- Mounts a 1.7 kg servo motor in a robot's elbow and lets its toothed belt be tensioned. The belt runs up to a pulley straight above.
- Datum: the motor's axis. Motor: flange 60 square, pilot 50 across and 3 high, four 5.5 holes on a 70 circle at 45°. Its screws go in from the motor's side.
- The plate lies on the rear of a cast wall, over a window through which the motor reaches forward. Four M5 threads in the wall: ±47 across, ±21 up.
- Needed adjustment: ±1.5 up and down.
- Two motor leads pass the plate 37 to one side, 7 above and 7 below the axis.
- Peak motor torque 3.6 N m, on a pulley of 25 pitch radius.
- Motor and plate go in together from behind.
- 900 a year.

Since the motor's screws come from its own side, the plate needs threads, not clearance holes: four M5 tapped through 5 mm of DC01. Motor and plate are joined on the bench and go in as one.

Four slots, 8.5 long and 5.5 wide, let the pair slide 1.5 each way along the belt's pull. The belt's working pull is 3.6 / 0.025 = 144 N, which the friction under four M5 screws holds easily.

The bore is 50.4. It only guides the pilot, because the belt needs no exact centre.

The plate is 58 high and 108 across. A notch 26 high and 22 deep in one side lets both leads past, so they needn't be threaded through a hole.

All of it is a flat outline, so it is laser cut, tapped in a jig and zinc plated.

CAD program (OpenSCAD, mm):

```openscad
// Roll motor plate. The origin is on the motor's axis, in the plate's rear face; x points down, y across and z forward, to the motor.

$fn = 96;
eps = 0.01;

function polar(r, angle) = [r * cos(angle), r * sin(angle)];
function circle_of(pcd, count, start = 0) = [for (k = [0 : count - 1]) polar(pcd / 2, start + 360 * k / count)];
function grid_of(us, vs) = [for (u = us, v = vs) [u, v]];

CLEAR_M5 = 5.5;
TAPPED_M5 = 5;

MOTOR_PCD = 70;
MOTOR_HOLES = 4;
MOTOR_PILOT = 50;

ROLL_PLATE_T = 5;
ROLL_PLATE_SCREWS = grid_of([-21, 21], [-47, 47]);
SLOT_LENGTH = 8.5;

ROLL_MOTOR_PLATE = [
    [-29, -54, 5], [-13, -54, 3], [-13, -32, 4], [13, -32, 4],
    [13, -54, 3], [29, -54, 5], [29, 54, 5], [-29, 54, 5]
];

function xy(c) = [c[0], c[1]];
function unit(v) = v / norm(v);

// The arc that rounds corner p, between its neighbours
function corner_arc(before, p, after, r) =
    let (
        a = unit(before - p),
        b = unit(after - p),
        half = acos(a * b) / 2,
        centre = p + unit(a + b) * r / sin(half),
        first = p + a * r / tan(half) - centre,
        last = p + b * r / tan(half) - centre,
        start = atan2(first[1], first[0]),
        sweep = (atan2(last[1], last[0]) - start + 540) % 360 - 180,
        steps = ceil($fn * abs(sweep) / 360)
    )
    [for (k = [0 : steps]) centre + polar(r, start + sweep * k / steps)];

// A face from corners (u, v, radius).
module outline(corners) {
    n = len(corners);
    polygon([
        for (k = [0 : n - 1])
            each corner_arc(xy(corners[(k + n - 1) % n]), xy(corners[k]),
                            xy(corners[(k + 1) % n]), corners[k][2])
    ]);
}

module slot(length, width) {
    hull()
        for (side = [-1, 1])
            translate([side * (length - width) / 2, 0])
                circle(d = width);
}

difference() {
    linear_extrude(ROLL_PLATE_T)
        difference() {
            outline(ROLL_MOTOR_PLATE);
            circle(d = MOTOR_PILOT + 0.4, $fn = 192);
            for (spot = ROLL_PLATE_SCREWS)
                translate(spot)
                    slot(SLOT_LENGTH, CLEAR_M5);
        }

    for (spot = circle_of(MOTOR_PCD, MOTOR_HOLES, 45))
        translate([spot[0], spot[1], -eps])
            cylinder(d = TAPPED_M5, h = ROLL_PLATE_T + 2 * eps);
}
```
